On the balance staff of a chronometer, a small disc carries two ruby stones: one, 1.7 × 0.5 × 1 mm, is struck by the escape wheel, and the other, a 0.8 mm pin, trips the detent; 250 are made a year. From the staff's axis, with its 2.02 mm seat, the 14 mm wheel's axis is 10.15 mm away, its 15 teeth rest 11.6 degrees to either side of the line between the axes, and the pin stands 2 mm out, 68 degrees clockwise of the struck face as seen from the movement plate. The disc has the space from the plate's face to the detent, 1.6 mm away; a tooth must push on ruby only, never on the disc.

The resting teeth limit the diameter. Their nearest corners are hypot(1.41, 3.29) = 3.58 mm from the staff's axis, so a radius of 3.5 mm just passes between them. A tooth on the line of centres reaches in to 10.15 - 7 = 3.15 mm, inside the disc, so it needs a hollow ahead of the stone. I cut one of 1.45 mm radius, centred 4 mm out and 16 degrees round. It bares the stone's face from 2.9 mm outward, and the tooth meets ruby with 0.25 mm to spare.

The disc is 1 mm thick, like the stone, and runs 0.3 mm clear of both plate and detent. The stone's slot is 0.52 mm wide and the pin's hole 0.85 mm, leaving room for shellac. The 2 mm bore presses on the staff. I mill it in C45 steel on the end of a short bar, saw the slot, and part it off last, since so small a disc is hard to hold.

CAD program (CadQuery, mm):

```python
"""Roller. The impulse stone's face lies on the x axis; the hollow bares it deeper than a tooth reaches. The unlocking stone stands in a hole."""

from math import asin, atan2, cos, degrees, radians, sin
import cadquery as cq


def polar(radius, angle):
    return cq.Vector(radius * cos(radians(angle)), radius * sin(radians(angle)))


def bearing(start, end):
    return degrees(atan2(end.y - start.y, end.x - start.x))


def centres(wheel, pinion):
    return MODULE * (wheel + pinion) / 2


MODULE = 0.3
FOURTH_WHEEL, ESCAPE_PINION = 80, 10  # one escape tooth each half second
FOURTH = cq.Vector(0, -24)
ESCAPE = FOURTH + polar(centres(FOURTH_WHEEL, ESCAPE_PINION), -20)
ESCAPE_TEETH = 15
ESCAPE_R = 7
TOOTH_LAND = 0.8
ROLLER_R, ROLLER_H, PALLET_T, PALLET_L, UNLOCK_R, UNLOCK_D, UNLOCK_LEAD = 3.5, (0.3, 1.3), 0.5, 1.7, 2.4, 0.8, 29
HOLLOW, HOLLOW_R = polar(4, 16), 1.45
BALANCE = ESCAPE + cq.Vector(0, 10.15)
LOCKING = ESCAPE + polar(ESCAPE_R, 90 + 1.5 * 360 / ESCAPE_TEETH + TOOTH_LAND / 2)
DETENT_OFFSET = 0.4  # the blade points this far past the balance staff, which keeps its lift small
DETENT_WAY = bearing(BALANCE, LOCKING) + degrees(asin(DETENT_OFFSET / (LOCKING - BALANCE).Length))

UNLOCK = polar(UNLOCK_R - UNLOCK_D / 2, DETENT_WAY + 90 - UNLOCK_LEAD)
DEPTH = ROLLER_H[0] - ROLLER_H[1]

result = (
    cq.Workplane("XY", origin=(0, 0, -ROLLER_H[0]))
    .circle(ROLLER_R)
    .circle(1)
    .extrude(DEPTH)
    .pushPoints([HOLLOW])
    .circle(HOLLOW_R)
    .cutBlind(DEPTH)
    .pushPoints([(ROLLER_R - PALLET_L / 2, -(PALLET_T + 0.02) / 2)])
    .rect(PALLET_L, PALLET_T + 0.02)
    .cutBlind(DEPTH)
    .pushPoints([UNLOCK])
    .circle(UNLOCK_D / 2 + 0.025)
    .cutBlind(DEPTH)
)
```
